A cartridge's inner sleeve has to be locked into its housing with no room for a screw or a clip from the end.

1. Sleeve and housing have facing grooves, both 1 mm wide: root 14.5 mm diameter in the sleeve, 16.5 mm in the housing.
2. The housing has a 1 mm slot tangent to the sleeve's groove. The sleeve has a 2.5 mm radial hole in the groove's plane and can be turned by hand.
3. The lock carries up to 1 kN along the axis.
4. It must come out again for service, through the same slot.
5. Nothing may reach inside 5.5 mm radius, where oil and a piston pass, or outside 9.2 mm radius, where the cartridge enters its bore.
6. Works in oil. 4,000 a year.

Two facing half grooves and a tangential slot suggest a wire that the sleeve winds in as it turns. I use 0.9 mm spring steel, which passes the 1 mm grooves freely.

It is bent as one open coil of 320° on a 15.5 mm centreline, so that half its thickness lies in each part. That is 43 mm of wire in shear: 1,000 / (43 × 0.9) = 26 N/mm².

At one end a 1.4 mm radius turns inward into a 0.6 mm straight. This hook drops into the sleeve's hole and pulls the wire round; its tip stays 5.8 mm from the axis. At the other end a 3 mm straight tail remains in the slot. Turning the sleeve backwards pushes the tail out, where pliers can take it. The tail's end stays within 8.8 mm radius.

The model, in FreeCAD:

```python
"""Retaining wire."""

import FreeCAD as App
import Part
from FreeCAD import Vector

SLEEVE_D = 15.5
WIRE_D = 0.9
WIRE_ARC = 320
WIRE_TAIL = 3
HOOK_R = 1.4
HOOK_L = 0.6

Z = Vector(0, 0, 1)

# Centre line
tail_start = Vector(SLEEVE_D / 2, -WIRE_TAIL, 0)
tail = Part.makeLine(tail_start, Vector(SLEEVE_D / 2, 0, 0))
coil = Part.makeCircle(SLEEVE_D / 2, Vector(0, 0, 0), Z, 0, WIRE_ARC)
hook_centre = App.Rotation(Z, WIRE_ARC).multVec(Vector(SLEEVE_D / 2 - HOOK_R, 0, 0))
hook = Part.makeCircle(HOOK_R, hook_centre, Z, WIRE_ARC, WIRE_ARC + 90)
hook_end = hook.valueAt(hook.LastParameter)
hook_dir = hook.tangentAt(hook.LastParameter)
hook_tip = Part.makeLine(hook_end, hook_end + hook_dir * HOOK_L)
path = Part.Wire([tail, coil, hook, hook_tip])

# Round section at the end of the tail
profile = Part.Wire([Part.makeCircle(WIRE_D / 2, tail_start, Vector(0, 1, 0))])
wire = path.makePipeShell([profile], True, False)

result = wire
Part.show(result)
```
